Job: collect the air from a window robot's suction fan and lead it to outlets at both ends. It also carries the fan motor and the main board. Datum: fan axis on the chassis floor, z up.

Impeller: 76 across, up to z 11.2, hub to z 14, 17,000 rpm clockwise from above, 4 l/s, 2.8 kPa. Motor: 50 W, 42 across, 115 g, face at z 17, boss 14 x 2, three M3 on a 28 circle, and three cooling slots 4 x 8 at radius 14.5 that need air.

Floor bosses for 2.9 mm screws end at z 0.65, at (45.5, 24), (47.8, -30.6) and half a turn on; a foam seal 1 mm thick lies on the floor.

Board: 80 in x by 114 in y, with a 45 hole round the motor, underside at z 22, screws at (±26, ±22), (-20, 52), (20, -52).

Outlets: openings 57.2 wide at y ±79.5, up to z 54, with a lip at y ±96.5. Track frames top out at z 36 from |y| 80.4 outward, but bosses 6.5 across rise to z 41.3 at x ±11.5, and a gear cover fills x 11 to 44, y 59 to 82 up to z 42, and half a turn on; the floor, which the vacuum pulls down, may be propped on them. 60,000 a year.

Two outlets at opposite ends suggest two scrolls, each the other's copy after half a turn. Each ends in a chimney that rises past the board to a flat duct about 55 mm wide and 10 mm high. Inside, 51 x 6.4 mm carry 2.5 l/s, the motor's cooling air included, at some 8 m/s.

The part holds a 50 W class motor and a live board, so I mould it in flame-retardant PC-ABS, with 1.8 mm walls. Toward the top of the chimneys they thicken to 3.3 mm, which sets the cooling time. The core reaches up through scrolls and chimneys; only the two duct mouths need slides.

A dome in the roof carries the motor and clears the impeller's hub by 1 mm. Three slots in it line up with the motor's own, so the suction behind the impeller draws cooling air through the windings. Six bosses lift the board to z 22.

Four ears take the floor screws and press the wall on the foam. Under each duct two ribs stand on the track frame, so that the housing helps to hold the floor up.

The model, in FreeCAD:

```python
"""Fan housing. Here z counts from the glass: the chassis floor, the brief's datum, lies at z 16."""

import math
import FreeCAD as App
import Part
from FreeCAD import Vector

DRAFT = 0.7
PILOT = 2.3
CLEAR = 3.2
BOSS = 6
LIP_Y = 96.5
MOUTH_W = 57.2
SILL_Y = LIP_Y + 1
AXLE_Z = 24.5
FRAME_Y = 82.4
HOOD_OUT = 27.5
HOUSING_Z, HOUSING_WALL, ROOF_Z, DOME_Z, DOME_D = 16.65, 1.8, 29.8, 33, 43
HALF_SCROLL = [(6.2, 40.5, 3), (6.2, 74.5, 2), (-26.2, 74.5, 2), (-26.2, 49.1, 12), (-54.3, 9, 44), (-31.2, -40.5, 32)]
SCROLL = HALF_SCROLL + [(-x, -y, r) for x, y, r in HALF_SCROLL]
DUCT_Y, DUCT_MOUTH_Y, DUCT_HALF, DUCT_LOW, DUCT_TOP = 64, 81, 28, 59.6, 69.6
FAN_EARS, FAN_EAR_T = [(s * x, s * y) for x, y in ((45.5, 24), (47.8, -30.6)) for s in (1, -1)], 3
DUCT_RESTS = (-22, 2)  # ribs under each duct, on which the housing stands on a track frame
FAN_BOSS = 14
FAN_PCD = 28
VENT_R, VENT = 14.5, (4, 8)
MAIN_BOARD_Z = 38
BOARD_SCREWS = [(26, 22), (-26, 22), (26, -22), (-26, -22), (-20, 52), (20, -52)]


def slope(degrees):
    return math.tan(math.radians(degrees))


def corners(plan):
    """Each corner of a plan: its place and radius, the ways in and on, the way outward and the angle turned."""
    spots = [Vector(x, y, 0) for x, y, _ in plan]
    for k, (_, _, r) in enumerate(plan):
        come, go = (spots[k] - spots[k - 1]).normalize(), (spots[(k + 1) % len(plan)] - spots[k]).normalize()
        yield spots[k], r, come, go, Vector(come.y + go.y, -come.x - go.x, 0).normalize(), math.atan2(come.cross(go).z, come.dot(go))


def grown(plan, grow):
    spots = [(at + out * (grow / math.cos(turn / 2)), max(r + math.copysign(1, turn) * grow, r / 2) if r else 0) for at, r, _, _, out, turn in corners(plan)]
    return [(p.x, p.y, r) for p, r in spots]


def contour(plan, grow=0.0, z=0.0):
    """A plan as a wire with rounded corners at height z, grown outward."""
    rounds = []
    for at, r, come, go, out, turn in corners(grown(plan, grow)):
        reach = r * math.tan(abs(turn) / 2)
        rounds.append((at - come * reach, at - out * math.copysign(r / math.cos(turn / 2) - r, turn), at + go * reach))
    edges = []
    for k, (a, b, c) in enumerate(rounds):
        if plan[k][2]:
            edges.append(Part.Arc(a, b, c).toShape())
        edges.append(Part.LineSegment(c, rounds[(k + 1) % len(plan)][0]).toShape())
    return Part.Wire(edges).translated(Vector(0, 0, z))


def stack(plan, *levels):
    """A solid with straight sides between levels (grow, z) of one plan."""
    return Part.makeLoft([contour(plan, *level) for level in levels], True, True)


def drafted(plan, z0, z1, grow=0.0, draft=DRAFT):
    """A plan drawn from z0 to z1; it narrows on the way."""
    return stack(plan, (grow, z0), (grow - abs(z1 - z0) * slope(draft), z1))


def oblong(x0, x1, y0, y1, r=0.0):
    return [(x1, y0, r), (x1, y1, r), (x0, y1, r), (x0, y0, r)]


def peg(d, z0, z1, draft=DRAFT):
    """A round boss or core pin, d across at z0, that narrows toward z1."""
    base, way = Vector(0, 0, z0), Vector(0, 0, math.copysign(1, z1 - z0))
    if not draft:
        return Part.makeCylinder(d / 2, abs(z1 - z0), base, way)
    return Part.makeCone(d / 2, d / 2 - abs(z1 - z0) * slope(draft), abs(z1 - z0), base, way)


def pilot(d, z0, z1):
    """The cored hole for a thread-forming screw, d across where the screw grips."""
    return peg(d + 0.06, z0, z1, 0.5)


def block(x0, x1, y0, y1, z0, z1):
    return Part.makeBox(x1 - x0, y1 - y0, z1 - z0, Vector(x0, y0, z0))


def bar(a, b, width):
    """The plan of a rib from a to b."""
    side = (b - a).normalize().cross(Vector(0, 0, 1)) * (width / 2)
    return [(p.x, p.y, 0) for p in (a + side, b + side, b - side, a - side)]


def turned(shape, degrees):
    return shape.rotated(Vector(0, 0, 0), Vector(0, 0, 1), degrees)


def both_ends(shape):
    return [shape, turned(shape, 180)]


def duct_mouth():
    """The way from a chimney to its outlet."""
    plan = oblong(HOUSING_WALL - DUCT_HALF + 0.7, DUCT_HALF - HOUSING_WALL - 0.2, DUCT_LOW + HOUSING_WALL, DUCT_TOP - HOUSING_WALL, 1)
    return drafted(plan, -DUCT_MOUTH_Y, -DUCT_Y - 3.3).rotated(Vector(0, 0, 0), Vector(1, 0, 0), 90)


def vent_slot():
    """A slot through the dome, at VENT_R on the x axis and long across it."""
    r = (VENT[0] + 0.6) / 2
    s = (VENT[1] + 0.6) / 2 - r
    a, b = Vector(VENT_R + r, -s, DOME_Z), Vector(VENT_R + r, s, DOME_Z)
    c, d = Vector(VENT_R - r, s, DOME_Z), Vector(VENT_R - r, -s, DOME_Z)
    wire = Part.Wire([
        Part.LineSegment(a, b).toShape(),
        Part.Arc(b, Vector(VENT_R, s + r, DOME_Z), c).toShape(),
        Part.LineSegment(c, d).toShape(),
        Part.Arc(d, Vector(VENT_R, -s - r, DOME_Z), a).toShape(),
    ])
    return Part.Face(wire).extrude(Vector(0, 0, -2))


def make_fan_housing():
    half, neck, end = DUCT_HALF, HALF_SCROLL[0][0] + HOUSING_WALL, HALF_SCROLL[1][1] + HOUSING_WALL
    lean = (DUCT_TOP - HOUSING_Z) * slope(DRAFT)
    chimney = Part.makeLoft([contour(oblong(k - half - 0.7, neck + 0.3 + k, DUCT_Y + k, end + k, 3), 0, z) for k, z in ((0, HOUSING_Z), (lean, DUCT_TOP))], True, True)

    housing = drafted(SCROLL, HOUSING_Z, ROOF_Z, HOUSING_WALL).common(block(-70, 70, -DUCT_Y - 4, DUCT_Y + 4, 0, 90))
    housing = housing.multiFuse([peg(DOME_D, ROOF_Z, DOME_Z), *both_ends(chimney)]).removeSplitter()
    housing = housing.multiFuse(both_ends(drafted(oblong(0.8 - half, half, DUCT_Y + 1.5, DUCT_MOUTH_Y, 1.5), DUCT_LOW, DUCT_TOP))).removeSplitter()
    housing = housing.multiFuse(both_ends(drafted(oblong(1 - half, half - 0.7, DUCT_MOUTH_Y - 1, SILL_Y - 0.6, 1.5), DUCT_LOW, DUCT_LOW + HOUSING_WALL))).removeSplitter()  # floor under the outlet's lip
    housing = housing.multiFuse(both_ends(drafted(oblong(0.2 - MOUTH_W / 2, MOUTH_W / 2 - 0.2, DUCT_MOUTH_Y + 0.2, SILL_Y - 0.4, 0.5), DUCT_LOW, DUCT_LOW + HOUSING_WALL))).removeSplitter()  # wider, to fill the outlet's opening
    for x in DUCT_RESTS:  # the housing carries the floor's pull to the track frames
        rest = bar(Vector(x, end - 0.6, 0), Vector(x, FRAME_Y + 2, 0), 1.6)
        housing = housing.multiFuse(both_ends(drafted(rest, DUCT_LOW, AXLE_Z + HOOD_OUT))).removeSplitter()
    for x, y in FAN_EARS:
        at = Vector(x, y, 0)
        root = at - Vector(x, y, 0).normalize() * 5.6
        housing = housing.multiFuse([peg(BOSS + 1.2, HOUSING_Z, HOUSING_Z + FAN_EAR_T).translated(at), drafted(bar(root, at, BOSS), HOUSING_Z, HOUSING_Z + FAN_EAR_T)]).removeSplitter()
        housing = housing.cut(peg(CLEAR, HOUSING_Z, HOUSING_Z + FAN_EAR_T, 0).translated(at))

    screws = [Vector(x, y, 0) for x, y in BOARD_SCREWS]
    housing = housing.multiFuse([peg(BOSS, MAIN_BOARD_Z, ROOF_Z, -DRAFT).translated(at) for at in screws]).removeSplitter()
    housing = housing.cut([pilot(PILOT, MAIN_BOARD_Z, ROOF_Z - 0.4).translated(at) for at in screws])

    housing = housing.cut([drafted(SCROLL, HOUSING_Z, ROOF_Z - HOUSING_WALL), peg(DOME_D - 2 * HOUSING_WALL, ROOF_Z - 3, DOME_Z - 2)]).removeSplitter()
    flue = oblong(2.2 - half, neck - 2.2, DUCT_Y + 2, end - 2.2, 1.6)
    housing = housing.cut([*both_ends(drafted(flue, ROOF_Z - 3, DUCT_TOP - HOUSING_WALL - 0.3, 0, 0.55)), *both_ends(duct_mouth())]).removeSplitter()

    openings = [peg(FAN_BOSS + 0.1, DOME_Z, DOME_Z - 2, 0)]
    screw = peg(2 * 1.7, DOME_Z, DOME_Z - 2, 0).translated(Vector(FAN_PCD / 2, 0, 0))
    openings += [turned(screw, angle) for angle in (0, 120, 240)]
    openings += [turned(vent_slot(), angle) for angle in (60, 180, 300)]  # under the motor's cooling slots
    return housing.cut(openings).removeSplitter()


result = make_fan_housing()
Part.show(result)
```
